This plate joins two 30 mm square tubes into a beam and carries a ball screw drive.

Datum: front end and lower tube's underside. The tubes, 748 mm long, fill heights 0 to 30 and 106 to 136 mm; the plate is welded to their right faces.

On its inner side:
- front screw support, two M5 at 34 mm, heights 45 and 91
- rear screw support, four M5 at 332 and 345 mm, same heights
- motor mount, two M4 at 403 mm, heights 58 and 78

The supports stand on 5 mm shims and must adjust until the screw is parallel to the rails. The drive pushes 1,300 N along the beam, on the screw's axis, 30 mm off the plate's inner face.

Outer side, which hands reach:
- cable clamps, M4 studs at 429 and 534 mm, height 66
- welded 30 mm frame tubes at 404 and 709 mm, height 38, 420 N down at the first
- welded bath brackets at 76 and 246 mm

Cables pass at 674 mm, height 68, in a grommet for a 32 mm hole. 200 a year, washed nightly.

The plate has to hold the tubes in line and take the drive's 1,300 N. In 4 mm sheet, 120 mm high, the push itself gives 1300 / (120 × 4) = 2.7 MPa. But it acts 32 mm from the middle of the sheet and so bends it: 1300 × 32 / (120 × 4² / 6) = 130 MPa, if the plate had no help from the tubes. Together that is 133 MPa, and 304 yields at about 205 MPa. The frame tubes' weight acts in the plate's own plane. The thickness is there for this bending, for the M4 threads of the cable clamps and for flatness under the supports.

It is laser-cut from 304, like the tubes it is welded to. It runs from 8 to 128 mm in height, so each long edge lies on a tube's flat side with 8 mm left for a fillet weld.

The six support holes are 5.8 mm for M5 screws. This play lets the ball screw be set parallel to the rails in height before tightening; its distance from the plate is set by the thickness of the shims. The motor mount has 4.5 mm clearance holes, and the cables a 32 mm hole.

Both mount holes sit 4 mm above the brief's heights, at 62 and 82 mm. At 58 mm the lower screw's 7 mm head would end 1.5 mm above the first frame tube, where a 3 mm fillet weld has to run. At 62 mm it ends 5.5 mm above the tube, 2.5 mm clear of the weld. The mount's designer is asked to raise its two tapped holes by the same 4 mm.

The outer edges are broken by 0.3 mm for the hands. The inner ones stay square, since they lie against the tubes.

The model, in build123d:

```python
"""Beam web.

Y runs back along the beam and Z up. The beam's front end lies at Y -324, the lower tube's underside at Z 24
and the tubes' right faces at X -222.
"""

import functools
from build123d import *

CUT = Mode.SUBTRACT
FACING = {"+z": Rot(0, 0, 0), "-z": Rot(180, 0, 0), "+x": Rot(0, 90, 0), "-x": Rot(0, -90, 0), "+y": Rot(-90, 0, 0), "-y": Rot(90, 0, 0)}


def grid(facing, xs, ys, zs):
    """Seats at every combination of the coordinates; each looks out of the work along its own z."""
    xs, ys, zs = (v if isinstance(v, (list, tuple)) else [v] for v in (xs, ys, zs))
    return [Pos(x, y, z) * FACING[facing] for x in xs for y in ys for z in zs]


def seat(facing, x, y, z):
    return Pos(x, y, z) * FACING[facing]


def row(middle, pitch, count=2):
    return [middle + pitch * (k - (count - 1) / 2) for k in range(count)]


def nest(places, seats):
    return [place * s for place in places for s in seats]


HEAVY = 4
EDGE_BREAK = 0.3  # on cut edges that a hand meets, a fifth of the sheet at most: milled, or brushed before the finish
CLEAR = {3: 3.4, 4: 4.5, 5: 5.5, 6: 6.6, 8: 9, 12: 13}
BUFFER = 15  # height of the small rubber buffers
GROMMET_HOLE = 32
BASE = Pos(0, 0, 0)
TUBE = 30
BEAM_X, BEAM_FRONT, BEAM_BACK = -237, -324, 424
BEAM_LEFT, BEAM_RIGHT = row(BEAM_X, TUBE)
SCREW_Z = 92
BEAM_Z = row(SCREW_Z, 106)
BEAM_BOTTOM, BEAM_TOP = BEAM_Z[0] - TUBE / 2, BEAM_Z[1] + TUBE / 2
WEB_X = BEAM_RIGHT + HEAVY
UPRIGHT_Y = 240
FEED_TRAVEL = 220
NUT_Y, NUT_BLOCK = -249, 32
FLOATING_Y, FIXED_Y = NUT_Y - NUT_BLOCK / 2 - BUFFER, NUT_Y + NUT_BLOCK / 2 + BUFFER + FEED_TRAVEL  # inner faces of the supports
SHIM = 5
SUPPORTS = grid("-x", BEAM_RIGHT - SHIM, (FLOATING_Y - 10, FIXED_Y + 12.5), SCREW_Z)
SUPPORT_FOOT = 31
BF12_SCREWS, BK12_SCREWS = (grid("+z", row(0, 46), rows, SUPPORT_FOOT) for rows in (0, row(0, 13)))
SUPPORT_SCREWS = nest(SUPPORTS[:1], BF12_SCREWS) + nest(SUPPORTS[1:], BK12_SCREWS)
FEED_MOTOR_Y, MOUNT = 84, 10
MOUNT_SCREWS = grid("+x", WEB_X, FEED_MOTOR_Y - MOUNT / 2, row(SCREW_Z + 4, 20))  # raised, so that the lower head clears the frame tube's weld
WEB_GROMMET = seat("+x", BEAM_RIGHT, 350, SCREW_Z)
BASE_CLAMPS = nest([seat("-x", BEAM_LEFT, UPRIGHT_Y, SCREW_Z), *grid("+x", WEB_X, (210, 105), 90)], [Rot(0, 0, 90)])


def outline(corners):
    """A sketch through corners (x, y) or (x, y, radius)."""
    with BuildSketch(mode=Mode.PRIVATE) as sketch:
        Polygon(*[c[:2] for c in corners], align=None)
        for x, y, radius in (c for c in corners if len(c) > 2 and c[2]):
            fillet(sketch.vertices().sort_by_distance((x, y, 0))[0], radius)
    return sketch.sketch


def rect(x0, x1, y0, y1, radius=0):
    return [(x0, y0, radius), (x1, y0, radius), (x1, y1, radius), (x0, y1, radius)]


def pad(shape, along, start, end, mode=Mode.ADD):
    """Extrudes a sketch along "x" (drawn in y, z), "y" (in x, z), "z", or the z of a seat."""
    sketch = outline(shape) if isinstance(shape, list) else shape
    if isinstance(along, str):
        plane, sign = {"x": (Plane.YZ, 1), "y": (Plane.XZ, -1), "z": (Plane.XY, 1)}[along]
    else:
        plane, sign = Plane(along), 1
    extrude(sketch.moved(plane.offset(sign * start).location), amount=end - start, dir=plane.z_dir * sign, mode=mode)


def rod(d, start, end, seats=(BASE,), mode=Mode.ADD):
    with Locations(*[s * Pos(0, 0, (start + end) / 2) for s in seats]):
        Cylinder(d / 2, end - start, mode=mode)


def bore(d, start, end, seats=(BASE,)):
    rod(d, start, end, seats, CUT)


def drill(seats, d, depth):
    bore(d, -depth, 0, seats)


def deburred(t, bare=lambda edge: True):
    """Last feature of a sheet that is too large to tumble: breaks the bare edges of its outline and slots."""
    def feature(blank):
        @functools.wraps(blank)
        def make():
            with BuildPart() as piece:
                add(blank())
                normals = {}
                for face in piece.faces():
                    for edge in face.edges():
                        normals.setdefault(edge, []).append(face.normal_at(edge @ 0.5))
                sharp = [edge for edge, pair in normals.items() if abs(pair[0].dot(pair[-1])) < 0.01 and not edge.is_closed]
                chamfer([edge for edge in sharp if abs(edge.length - t) > 0.001 and bare(edge)], min(EDGE_BREAK, t / 5))
            return piece.part

        return make

    return feature


@deburred(HEAVY, lambda edge: edge.center().X > WEB_X - HEAVY / 2)  # the inner face is welded to the tubes
def make_beam_web():
    with BuildPart() as piece:
        pad(rect(BEAM_FRONT, BEAM_BACK, BEAM_BOTTOM + 8, BEAM_TOP - 8), "x", BEAM_RIGHT, WEB_X)
        drill(SUPPORT_SCREWS, 5.8, 45)  # wide, so that the screw can be set parallel to the rails
        drill(MOUNT_SCREWS, CLEAR[4], HEAVY)
        drill(BASE_CLAMPS, 4, HEAVY)
        bore(GROMMET_HOLE, 0, HEAVY, [WEB_GROMMET])
    return piece.part


result = make_beam_web()
```
